The left side of a robot cell borders on a gangway and needs a see-through guard.

- Opening: 730 mm wide and 1,105 high, between two posts, the cabinet below and a header above.
- Five bought clamps hold the guard. They take 6 mm sheet, reach 45 mm into the opening, and each has a 6 mm safety pin that must pass through the sheet.
- Pins, seen from outside, from the middle of the opening's lower edge: 330 mm to the left at heights 296 and 796; 330 to the right at 324 and 824; 14 to the left at 1,070.
- Slots round the guard must stay under 20 mm (ISO 13857).
- It must not shatter when a dropped workpiece hits it.
- Temperature may change by 30 K. Coolant mist.
- 40 a year.

Glass and acrylic can break when a workpiece hits them, so the pane is polycarbonate, in the 6 mm that the clamps take. It is flat, and a router cuts and drills it from sheet on a vacuum table.

A slot of 18 mm all round stays under the 20 mm limit and gives 694 x 1,069 mm. The clamps then overlap the edge by 27 mm, and each pin hole lies 17 mm in from it.

Polycarbonate grows by about 0.07 mm per metre and kelvin. Between the side pins, 660 mm apart, 30 K makes 1.4 mm, or 0.7 at each pin. Between the top pin and the lowest side pin, 774 mm apart in height, it makes 1.6 mm, or 0.8 at each. The holes are therefore 8.2 mm, which leaves 1.1 mm all round a 6 mm pin. The clamps' jaws locate the pane, and the pins only catch it if it slips.

The corners are rounded to 5 mm. Resistance to the customer's coolant has to be tested.

The part in CadQuery (millimetres):

```python
"""Short pane, seen from outside: x to the right and y up from the middle of its own lower edge, which lies 18 mm above the opening's."""

import cadquery as cq

CELL_W = 1000
CELL_H = 1950
CORNER_CUT = 90
CORNER_FLAT = 45
CORNER = CORNER_CUT + CORNER_FLAT
FRAME_TOP = 595
SHORT_SPAN = CELL_W - 2 * CORNER
HEADER_H = 250
HEADER_BOTTOM = CELL_H - HEADER_H
PANE_T = 6
PANE_GAP = 18
PANE_BOTTOM = FRAME_TOP + PANE_GAP
CLAMP_Z = (905, 1405)
CLAMP_PIN = cq.Vector(35, 0, -14)
PANE_HOLE_D = 8.2  # room for the pane to grow with warmth

length = SHORT_SPAN

pins = [(way * (length / 2 - CLAMP_PIN.x), z - way * CLAMP_PIN.z - PANE_BOTTOM) for way in (-1, 1) for z in CLAMP_Z]

pane = (
    cq.Workplane("XY")
    .box(length - 2 * PANE_GAP, HEADER_BOTTOM - PANE_GAP - PANE_BOTTOM, PANE_T, centered=(True, False, True))
    .edges("|Z")
    .fillet(5)
    .faces(">Z")
    .workplane(origin=(0, 0, 0))
    .pushPoints([*pins, (CLAMP_PIN.z, HEADER_BOTTOM - CLAMP_PIN.x - PANE_BOTTOM)])
    .hole(PANE_HOLE_D)
)

result = pane
```
